Water must not follow a motor's encoder lead into the housing (IP65). Design the seal that sits round the lead, under a screwed-down plastic cap.

Datum: the flat seat on the housing, with y rearward from the cap's front edge. The lead is 6.3 mm thick. It crosses the seat at y = 7.5 and rises at 60° to it, leaning forward. It comes through a slot in the seat, 9 mm along y and 6.7 across, centred at y = 8.2.

The cap's room is 12.6 mm wide and runs from y = 1.6 to 14.4. It is 9.4 mm high. The rear wall is upright to 5.9 mm, then slopes in to y = 10.4 at the roof. The lead leaves through a window 7 mm wide, which opens the front wall from 3.5 mm up and the roof back to y = 6.2.

A ferrule elsewhere takes any pull on the lead. The seal slides along the lead during assembly and works at up to 85 °C. 20,000 a year.

Two leaks need closing, along the lead and across the seat, and one squeezed block can close both. I compression mould it in NBR, tilted so that the mould opens along the slanted hole.

The block follows the cap's room but is 10.6 mm high where the room has 9.4. Closing the cap therefore presses it down by 1.2 mm, onto the seat and round the lead. Rubber changes shape rather than volume, so it has 0.5 mm of room at each side to spread into.

The hole is 5.7 mm for a 6.3 mm lead. It grips before the cap is on, yet still slides along the sheath by hand.

At its foot the block is 11.6 mm wide and runs from y = 2.1 to 13.9. That covers the slot with at least 1.2 mm of land at the ends and about 2.4 at the sides. The rear slopes in as the cap's does, and the roof bears on the top behind and beside the lead.

CAD program (FreeCAD, mm):

```python
"""Encoder grommet. The cap presses it onto the seat round the housing's slot, and onto the lead."""

import math
import FreeCAD as App
import Part
from FreeCAD import Vector

MOULD_DRAFT = 1
HOOD_L = 16
HOOD_H = 11
HOOD_KNEE = 6.5
HOOD_TOP_L = 11
HOOD_WALL = 1.6
HOOD_ROOM_W = 12.6
SIGNAL_Y = 7.5
SIGNAL_ANGLE = 60
GROMMET_BORE, GROMMET_PLAY, GROMMET_PRESS = 5.7, 0.5, 1.2  # stretched over the lead; room round it; squeeze under the cap's roof


def slope(angle, height):
    return height * math.tan(math.radians(angle))


def profile(*points):
    """A closed outline."""
    return Part.Face(Part.makePolygon([*points, points[0]]))


def hood(width, top_width, front, rear, top_rear, foot, knee, top):
    """The form of the cap's room, which the block follows: upright to the knee, then sloping in at the sides and the rear."""
    lean, w = slope(MOULD_DRAFT, knee - foot), width / 2
    across = [(-w, foot), (w, foot), (w - lean, knee), (top_width / 2, top), (-top_width / 2, top), (lean - w, knee)]
    along = [(front, foot), (rear, foot), (rear - lean, knee), (top_rear, top), (front + slope(MOULD_DRAFT, top - foot), top)]
    form = profile(*[Vector(x, -2 * rear, z) for x, z in across]).extrude(Vector(0, 4 * rear, 0))
    return form.common(profile(*[Vector(-width, y, z) for y, z in along]).extrude(Vector(2 * width, 0, 0)))


def on_signal_lead(distance):
    """A place on the encoder lead's slanted way through its outlet, with z along it, outward."""
    turn = App.Rotation(Vector(1, 0, 0), 90 - SIGNAL_ANGLE)
    return App.Placement(Vector(0, SIGNAL_Y, 0) + turn.multVec(Vector(0, 0, distance)), turn)


def hood_inside(clear=0, more=0):
    return hood(HOOD_ROOM_W - 2 * clear, HOOD_ROOM_W - 2 * clear - 0.4, HOOD_WALL + clear, HOOD_L - HOOD_WALL - clear, HOOD_TOP_L - 0.6 - clear, 0, HOOD_KNEE - 0.6, HOOD_H - HOOD_WALL + more)


bore = Part.makeCylinder(GROMMET_BORE / 2, 4 * HOOD_H)
bore.Placement = on_signal_lead(-2 * HOOD_H)
grommet = hood_inside(GROMMET_PLAY, GROMMET_PRESS).cut(bore)

result = grommet
Part.show(result)
```
